This circuit board carries a radio, a climate sensor and an upright antenna jack on top of a microcontroller host; 5,000 are needed a year. From the host's corner, 0.64 mm square pins at 2.54 mm pitch start at (27.94, 2.54) for 8 ways, (50.8, 2.54) for 6, (18.8, 50.8) for 10 and (45.72, 50.8) for 8, while M3 screws pass at (13.97, 2.54), (15.24, 50.8), (66.04, 7.62) and (66.04, 35.56). The jack stands at (63.1, 20.7) on four 1 mm square legs in a 5.08 mm square, round a 1.27 mm centre pin, and takes 0.8 N m of twist. The 3 mm square sensor sits at (13.2, 42.5) and must not read the board's heat. The host measures 68.58 x 53.34 mm; its far end is at x = 66.04, with a nose to 68.58 between y = 5.08 and 38.1, and the first 10 mm in x stay clear. Air is damp.

The host fixes most of the outline, so the board follows its nose and width and starts at x = 11 mm, which leaves the cable end clear. It is 1.6 mm FR4 with four copper layers, routed to shape. Varnish against dew comes last, after all soldering, with the sensor, the jack's thread and mouth, and the header pins masked: it would seal the sensor from the air and insulate the contacts.

Pin holes are 1.0 mm, just over the pins' 0.91 mm diagonal. The jack's legs measure 1.41 mm across corners and get 1.7 mm holes; its centre pin gets 1.5 mm. The twist puts 800 / (4 x 3.59) = 56 N on each leg, or 35 MPa on a 1.0 x 1.6 mm bearing area, which FR4 carries easily.

For the sensor, two 1.5 mm slots run 4.2 mm in from the edge and leave a 4 mm tongue. The board's heat then reaches the sensor mainly through the tongue's root. The slots have round ends for the router, and their mouths and the two corners at that edge are rounded to 0.8 mm. Screw holes are 3.3 mm.

The model, in CadQuery:

```python
"""Board."""

import cadquery as cq

BOARD_T, BOARD_W, BOARD_LEFT, BOARD_RIGHT, BOARD_NOSE = 1.6, 53.34, 11, 66.04, 68.58
NOSE_FROM, NOSE_TO, CORNER_CUT, CORNER_R = 5.08, 38.1, 1.5, 0.8
MOUNT_D, MOUNTS = 3.3, [(13.97, 2.54), (15.24, 50.8), (66.04, 7.62), (66.04, 35.56)]
PITCH, FRONT_ROW, BACK_ROW = 2.54, 2.54, 50.8
HEADERS = [(27.94, FRONT_ROW, 8), (50.8, FRONT_ROW, 6), (18.8, BACK_ROW, 10), (45.72, BACK_ROW, 8)]  # first pin, ways
HEADER_HOLE = 1.0
SENSOR_AT, SLOT_W, SLOT_L, SLOT_PITCH = (13.2, 42.5), 1.5, 4.2, 5.5
JACK_AT = (63.1, 20.7)
LEG_PITCH = 5.08
LEG_HOLE = 1.7
CONTACT_HOLE = 1.5


def board_blank():
    step = BOARD_NOSE - BOARD_RIGHT
    blank = (
        cq.Workplane("XY")
        .polyline([(BOARD_LEFT, 0), (BOARD_RIGHT, 0), (BOARD_RIGHT, NOSE_FROM - step), (BOARD_NOSE, NOSE_FROM),
                   (BOARD_NOSE, NOSE_TO), (BOARD_RIGHT, NOSE_TO + step), (BOARD_RIGHT, BOARD_W - CORNER_CUT),
                   (BOARD_RIGHT - CORNER_CUT, BOARD_W), (BOARD_LEFT, BOARD_W)])
        .close()
        .extrude(BOARD_T)
    )
    # Two slots keep the board's heat from the sensor
    slots = (
        cq.Workplane("XY", origin=(BOARD_LEFT, SENSOR_AT[1], 0))
        .rarray(1, SLOT_PITCH, 1, 2)
        .slot2D(2 * SLOT_L, SLOT_W)
        .extrude(BOARD_T)
    )
    # Corners of the left edge, slot mouths included
    return blank.cut(slots).edges("|Z").edges("<X").fillet(CORNER_R)


board = (
    board_blank()
    .faces(">Z")
    .workplane(origin=(0, 0, 0))
    .pushPoints(MOUNTS)
    .hole(MOUNT_D)
    .pushPoints([(x + k * PITCH, y) for x, y, ways in HEADERS for k in range(ways)])
    .hole(HEADER_HOLE)
    .pushPoints([JACK_AT])
    .hole(CONTACT_HOLE)
    .center(*JACK_AT)
    .rarray(LEG_PITCH, LEG_PITCH, 2, 2)
    .hole(LEG_HOLE)
)

result = board
```
